- Outer tube of a detachable spray-lance section on a drone. A separate 8 mm tube inside carries the water, so this one sees no pressure.
- Each end fitting has a spigot 15.9 mm in diameter and 18 mm long, to be bonded in. One fitting also has an 18 mm head that meets the sleeve's end.
- The inner tube and both fittings are joined first; the sleeve then slides on over the fitting without a head.
- The section should add at least 380 mm of reach between its joint shoulders, of which the fittings give 24 mm. Packed length with fittings: under 500 mm.
- Load: everything further out weighs up to 0.8 kg, centred 0.8 m away. At 3 g, in a hard landing, that is 19 N m.
- Spray and detergent; weight at the nose matters. 150 a year.

Without pressure to hold, this is a beam, and it should be light. I use 18 x 1 mm tube in 7075-T6.

- **Outside:** 18 mm runs flush with the fitting's head.
- **Bore:** 16 mm leaves 0.1 mm on the spigots for glue. It is plain from end to end, so the sleeve passes over the finished inner tube and its headless fitting.
- **Strength:** the section modulus is 215 mm3, so 19 N m gives 88 MPa, far below the alloy's yield. The thin wall is enough.
- **Length:** 398 mm. With the fittings' 24 mm the section adds 422 mm of reach, and still packs under 500 mm.

The sleeve weighs about 60 g. A steel one of the same section would weigh nearly three times as much, out where it tips the drone forward. It is sawn to length and anodised, with no other machining.

The model, in CadQuery:

```python
"""Short sleeve."""

import cadquery as cq

LANCE_D = 18
LANCE_WALL = 1
SLEEVES = {"stub": 188, "short": 398, "long": 823}

d = LANCE_D
wall = LANCE_WALL
length = SLEEVES["short"]

result = cq.Workplane("XY").circle(d / 2).circle(d / 2 - wall).extrude(length)
```
